- Joins a free-turning front wheel to its steering arm on a kit car; two per car, 200,000 a year.
- Arm side: a round hole, 4.9 mm wide and 6.2 mm long, which opens behind into a 5.8 mm bore. The joint turns here, dry, at about 160 rpm.
- Wheel side: a hub, 7.8 mm long, with a cross bore for the system's axle profile (4.7 mm over the tips, 1.86 mm arms). The wheel grips the part and turns with it.
- Hub and arm must not rub on each other.
- Load: 12 N at the wheel's middle when a child leans on a corner of the roof.
- Goes in and comes out by hand, again and again, without tools.

Two different holes call for two different ends. The wheel end is a cross axle, 7.8 mm long, to match the hub. The arm end is a round 4.7 mm shank, which turns freely in the 4.9 mm hole. A 6 × 0.9 mm collar between them keeps hub and arm apart.

The shank is hollow and slit, with a 5.5 mm barb. Each leg bends in by 0.3 mm to pass the hole, then springs out in the wider bore behind with 0.3 mm of end float. The barb slopes on both sides, so a firm pull releases it. The slit is 6.2 mm long with a round root, which spreads the bending.

Under 12 N the moment at the arm's mouth is about 60 N mm. The far end of the 6.2 mm hole pushes back with 60 / 6.2 = 9.7 N. The weakest section is at the slit's root, and the worst case is a wheel that has stopped with one leg square to the load. That leg then takes the push alone, 4.4 mm from its root: 43 N mm on a section modulus of 0.68 mm³, or about 63 MPa. This is close to acetal's yield, at about 65 MPa, so there is next to nothing in hand. The strain is about 2.3%, just under the 2.5% of each snap, so the leg stands a short lean; under a load left on the roof it would creep. Acetal also springs well and runs dry.

It is injection moulded, parted lengthwise, with one core pin for the hollow.

The model, in build123d:

```python
"""Axle pin. The front wheel's stub: a snap end along +x, a collar, and one stud's length of cross axle."""

from math import radians, tan
from build123d import *

PITCH = 8
GAP = 0.1  # each piece stands this far inside its grid cell
PRESS = 0.06  # interference of the system's tight pins in their holes; this pin turns freely and does not use it
HOLE_D = 4.9  # the system's pin and axle hole
UNIT = PITCH - 2 * GAP
AXLE_D = 4.7
AXLE_ARM = 1.86
LEAD_IN = 0.3
PIN_D = HOLE_D + PRESS
PIN_BORE = 3.2
PIN_SLIT_L, PIN_SLIT_W = 6.2, 1.6  # round at its root; the legs strain by 2.5% as the barb passes
COLLAR_D = 6
COLLAR_H = 0.9
BARB_D = 5.5
BARB_CREST, BARB_H = (0.2, 0.3), 0.75  # behind the hole's end
BARB_RELEASE = 55  # the ramp that a hand pulls the pin out over
END_FLOAT = 0.3
STUB_L = 6.2


def cross(across, arm):
    """Section of a cross axle or of its bore."""
    with BuildSketch() as section:
        Rectangle(across + 1, arm)
        Rectangle(arm, across + 1)
        Circle(across / 2, mode=Mode.INTERSECT)
    return section.sketch


def axle_nose(start, end):
    """The envelope that gives a cross axle along x its lead-in at both ends."""
    with BuildPart() as envelope:
        with BuildSketch():
            r = AXLE_D / 2
            Polygon((start, 0), (end, 0), (end, r - 0.5), (end - 1, r + 0.5), (start + 1, r + 0.5), (start, r - 0.5), align=None)
        revolve(axis=Axis.X)
    return envelope.part


def snap_end(d, start, catch, tight_to=None):
    """A hollow, slit pin along +x, for a hole that ends at catch. Its oval barb passes when each leg gives 0.3, and is ramped both ways. Up to tight_to it grips its hole."""
    near, far, end = (catch + length for length in (*BARB_CREST, BARB_H))
    foot = near - (BARB_D - d) / 2 / tan(radians(BARB_RELEASE))
    root = [(tight_to, d / 2), (tight_to - LEAD_IN, PIN_D / 2), (start, PIN_D / 2)] if tight_to else [(start, d / 2)]
    with BuildPart() as part:
        with BuildSketch():
            Polygon((start, PIN_BORE / 2), (end, PIN_BORE / 2), (end, AXLE_D / 2), (far, BARB_D / 2), (near, BARB_D / 2), (foot, d / 2), *root, align=None)
        revolve(axis=Axis.X)
        with BuildSketch():
            with Locations((end, 0)):
                SlotOverall(2 * PIN_SLIT_L, PIN_SLIT_W)
        extrude(amount=BARB_D, both=True, mode=Mode.SUBTRACT)
        with BuildSketch(Plane.YZ.offset(foot)):
            Circle(BARB_D)
            SlotOverall(BARB_D + GAP, HOLE_D - GAP, mode=Mode.SUBTRACT)
        extrude(amount=end - foot, mode=Mode.SUBTRACT)
    return part.part


with BuildPart() as part:
    with BuildSketch(Plane.YZ):
        add(cross(AXLE_D, AXLE_ARM))
    extrude(amount=-UNIT)
    add(axle_nose(-UNIT, PITCH), mode=Mode.INTERSECT)
    with BuildSketch(Plane.YZ):
        Circle(COLLAR_D / 2)
    extrude(amount=COLLAR_H)
    add(snap_end(AXLE_D, COLLAR_H, COLLAR_H + STUB_L + END_FLOAT))

result = part.part
```
